Two tubular shafts meet end to end inside a robot's forearm. This coupling joins them. The front one is pushed in blind at assembly, and must slide about 0.6 mm as the forearm warms.

Datum: the front face of a bearing on the rear shaft, whose inner ring is 36 across; forward is positive.
- Rear shaft: Ø30, ends at 30, with a 6 × 4 × 14 key centred at 13 and sunk 2.5.
- Front shaft: splined from 92 to 112, module 0.8, 39 teeth; then a ground pilot of Ø33.95 from 123 to 141, with a 1.5 mm O-ring at 133; Ø35 beyond.

Between the shafts, from 30 to 87, a Ø22 part turns inside at another speed. The forearm's bore is Ø47 up to 1.5, and at least Ø58 beyond. Peak torque is 4.3 N m at 2000 rpm. The spline is packed with grease, which must stay in. 200 a year.

Fit and wear decide this sleeve; 4.3 N m hardly loads it. It is 138 long and Ø42, which leaves 2.5 to the forearm beside the bearing and 8 or more beyond.

Behind, a Ø30 bore 30 long takes the rear shaft and its key, with an M5 set screw opposite. A Ø35.6 nose bears on the bearing's inner ring alone. The middle is bored 29.6, so the inner part turns with 3.8 to spare.

In front, a plain Ø34 bore slips over the pilot with 0.05 play. It centres the shaft, so the teeth carry only torque. Its mouth has a 30° lead-in for the O-ring, and a funnel leads on into the teeth.

Key and spline are broached blind, from opposite ends, so two grooves inside let the broaches run out.

The O-ring keeps the grease in at the front only. Behind, the keyway runs out through the nose and leaves 0.2 over the key, so a dry seat would leak there. The sleeve is therefore fitted to the rear shaft with a retaining compound that cures in gaps of 0.2, spread all round the degreased seat and over the key, and left to cure before the spline is packed. It then comes off only with heat, at about 250 °C, which spoils the grease in the bearing beside it and in the inner part's bearing, inside the end of the rear shaft, so both are renewed too.

It is turned from 16MnCr5. The splined end is case hardened against sliding wear, and both bores are ground.

CAD program (build123d, mm):

```python
"""J5 coupling. Z runs forward along the shafts; the bearing's front face, the brief's datum, lies at z = 844."""

import math
from typing import NamedTuple
from build123d import *

LEAD = 0.5  # lead-in chamfer
RING_LEAD, RING_LEAD_ANGLE = 1.2, 30  # of a bore that an O-ring slides into
BACKLASH = 0.1  # of a module
PRESSURE_ANGLE = 20
PITCH = {4: 0.7, 5: 0.8, 6: 1, 8: 1.25, 10: 1.5, 12: 1.75, 16: 2}
TAP_DRILL = {4: 3.3, 5: 4.2, 6: 5, 8: 6.8, 10: 8.5, 12: 10.2, 16: 14}
DRILL_POINT = 140
SMALL_CORD = 1.5


class Bearing(NamedTuple):
    name: str
    bore: float
    outside: float
    width: float
    inner_land: float


B6906 = Bearing("6906", 30, 47, 9, 36)


class Key(NamedTuple):
    """A DIN 6885 parallel key on a shaft, sunk into it by seat."""
    shaft: float
    width: float
    height: float
    seat: float
    length: float

    @property
    def floor(self):
        return self.shaft / 2 - self.seat

    @property
    def roof(self):
        return self.floor + self.height + 0.2


KEY_30 = Key(30, 6, 4, 2.5, 14)


class Gear(NamedTuple):
    """Spur teeth from z0 to z1, with a tooth on +X."""
    module: float
    teeth: int
    z0: float
    z1: float

    @property
    def pitch(self):
        return self.module * self.teeth / 2

    @property
    def tip(self):
        return self.pitch + self.module


class Sleeve(NamedTuple):
    """A coupling, keyed behind and splined in front. Before the teeth it has a plain bore, for the shaft's pilot and its O-ring."""
    key: Key
    spline: Gear
    r: float
    nose: float  # the radius that bears on a bearing's inner ring
    start: float
    keyed: float  # up to here
    bore: float
    pilot: float  # length
    play: float  # off its diameter

    @property
    def end(self):
        return self.spline.z1 + SPLINE_RUN_OUT + self.pilot

    @property
    def plain(self):
        """The plain bore begins here, after the funnel that leads into the teeth."""
        return self.spline.z1 + FUNNEL

    @property
    def ring(self):
        """The O-ring's bore and cord."""
        return self.bore - 2.5, SMALL_CORD

    @property
    def ring_z(self):
        return self.end - 5


def outline(points, plane=Plane.XY):
    """A closed outline; a third figure rounds that corner."""
    with BuildSketch(plane) as sketch:
        Polygon(*[p[:2] for p in points], align=None)
        for p in points:
            if len(p) > 2:
                fillet(sketch.vertices().sort_by_distance((*p[:2], 0))[0], p[2])
    return Sketch([f if f.normal_at().dot(plane.z_dir) > 0 else -f for f in sketch.sketch.faces()])


def chamfered(points):
    """The corners of a turned profile (r, z); a third figure chamfers that corner."""
    corners = []
    for before, p, after in zip(points[-1:] + points[:-1], points, points[1:] + points[:1]):
        for q in (before, after) if len(p) > 2 else ():
            share = p[2] / math.dist(p[:2], q[:2])
            corners.append((p[0] + (q[0] - p[0]) * share, p[1] + (q[1] - p[1]) * share))
        if len(p) == 2:
            corners.append(p)
    return corners


def turn(points, mode=Mode.ADD, at=Location(), rounded=False):
    """Revolves a profile (r, z) about the Z of at. Marked corners are chamfered, or rounded on a casting."""
    plane = Plane(at)
    section = Plane(plane.origin, x_dir=plane.x_dir, z_dir=-plane.y_dir)
    revolve(outline(points if rounded else chamfered(points), section), Axis(plane.origin, plane.z_dir), mode=mode)


def band(r0, r1, z0, z1):
    return [(r0, z0), (r1, z0), (r1, z1), (r0, z1)]


def recess(d, mouth, floor, lead=LEAD, angle=45):
    """The profile of a bore from its chamfered mouth to a flat floor."""
    deep = math.copysign(lead / math.tan(math.radians(angle)), floor - mouth)
    return [(0, mouth), (d / 2 + lead, mouth), (d / 2, mouth + deep), (d / 2, floor), (0, floor)]


class Holes(NamedTuple):
    """Like holes. Each place is a mouth, with its Z pointing out of the metal."""
    places: list
    d: float  # as drilled or reamed
    depth: float
    through: bool
    thread: float = 0
    pitch: float = 0
    threaded: float = 0  # depth of the thread
    sink: float = 0  # counterbore
    sunk: float = 0
    reamed: bool = False
    point: float = DRILL_POINT
    broken: float = 0  # chamfer of the mouth

    @property
    def mouth(self):
        return self.sink or self.thread or self.d


def tapped(places, m, depth, through=False):
    return Holes(places, TAP_DRILL[m], depth if through else depth + 3 * PITCH[m], through, m, PITCH[m], depth)


def facing(way, *points):
    """Places at these points, on a face that looks that way."""
    return [Location(Plane(p, z_dir=way)) for p in points]


def hole_profile(h):
    r, wide, proud = h.d / 2, h.mouth / 2, 1.5
    mouth = [(0, proud), (wide + h.broken + proud, proud), (wide, -h.broken)] if h.broken else [(0, proud), (wide, proud)]
    if h.thread and h.threaded >= h.depth:
        return [*mouth, (wide, -h.depth), (0, -h.depth)]
    step = h.sunk or h.threaded
    point = 0 if h.through else r / math.tan(math.radians(h.point / 2))
    return [*mouth, *[(wide, -step), (r, -step)] * bool(step), (r, -h.depth), (0, -h.depth - point)]


def drill(table):
    """Cuts a table of holes into the piece that is being built."""
    for h in table.values():
        with BuildPart(mode=Mode.PRIVATE) as cutter:
            turn(hole_profile(h))
        with Locations(*h.places):
            add(cutter.part, mode=Mode.SUBTRACT)


def keyway(key, z0, z1):
    """Broached through a hub, on +X."""
    extrude(outline([(0, -key.width / 2), (key.roof, -key.width / 2), (key.roof, key.width / 2), (0, key.width / 2)], Plane.XY.offset(z0)), z1 - z0, mode=Mode.SUBTRACT)


def spline_bore(spline):
    """The broached outline of a sleeve that slides on these teeth."""
    m, slope = spline.module, math.tan(math.radians(PRESSURE_ANGLE))
    side = [(spline.pitch + up * m, (math.pi / 4 + BACKLASH / 2 - up * slope) * m) for up in (-1.2, 1.25)]
    space = [Vector(r, -half) for r, half in side] + [Vector(r, half) for r, half in side[::-1]]
    return [tuple(corner.rotate(Axis.Z, 360 * k / spline.teeth))[:2] for k in range(spline.teeth) for corner in space]


J5_WHEEL = Gear(2, 62, 137, 148)
MID_BEARING_X = 835
SLEEVE_GAP = 62
SLEEVE_GRIP = 30
SLEEVE_X = MID_BEARING_X + B6906.width
REAR_TUBE_END = SLEEVE_X + SLEEVE_GRIP
FRONT_TUBE_X = REAR_TUBE_END + SLEEVE_GAP
TUBE_SPLINE = Gear(0.8, 39, FRONT_TUBE_X, FRONT_TUBE_X + 20)
SPLINE_RUN_OUT, FUNNEL, BROACH_RELIEF = 10, 3, 3
J5_SLEEVE = Sleeve(KEY_30, TUBE_SPLINE, 21, 17.8, SLEEVE_X, REAR_TUBE_END, 34, 16, 0.05)
X = Vector(1, 0, 0)


def set_screw_hole(m, r, bore, z):
    """Opposite the key."""
    return tapped(facing(-X, (-r, 0, z)), m, r - bore / 2 + 1, True)


REAR_TUBE_KEYS = [(KEY_30, J5_WHEEL.z0 + 6), (KEY_30, SLEEVE_X + 13)]


def sleeve_blank(sleeve):
    key, spline, r, nose, start, keyed, bore, *_ = sleeve
    minor, step = spline.pitch - spline.module, keyed + BROACH_RELIEF
    mouth = recess(bore, sleeve.end, sleeve.plain, RING_LEAD, RING_LEAD_ANGLE)[1:4]
    return [(key.shaft / 2, start, 0.3), (nose, start), (nose, start + 1), (r, start + 1, LEAD), (r, sleeve.end, LEAD), *mouth, (minor, spline.z1 + 1), (minor, step), (key.shaft / 2, keyed)]


def sleeve_reliefs(sleeve):
    """The broaches run out in these grooves: the keyway's from behind, and the spline's from the front."""
    return [band(0, sleeve.key.roof + 0.8, z, z + BROACH_RELIEF) for z in sorted({sleeve.keyed, sleeve.spline.z0 - BROACH_RELIEF - 1})]


J5_SLEEVE_HOLES = {"set": set_screw_hole(5, J5_SLEEVE.r, KEY_30.shaft, REAR_TUBE_KEYS[1][1])}
sleeve = J5_SLEEVE
holes = J5_SLEEVE_HOLES

with BuildPart() as piece:
    turn(sleeve_blank(sleeve))
    for relief in sleeve_reliefs(sleeve):
        turn(relief, Mode.SUBTRACT)
    extrude(outline(spline_bore(sleeve.spline), Plane.XY.offset(sleeve.end)), sleeve.spline.z0 - 2 - sleeve.end, mode=Mode.SUBTRACT)
    keyway(sleeve.key, sleeve.start, sleeve.keyed + 1)  # it runs out through the nose; retaining compound on the seat keeps the grease in
    drill(holes)

result = piece.part
```
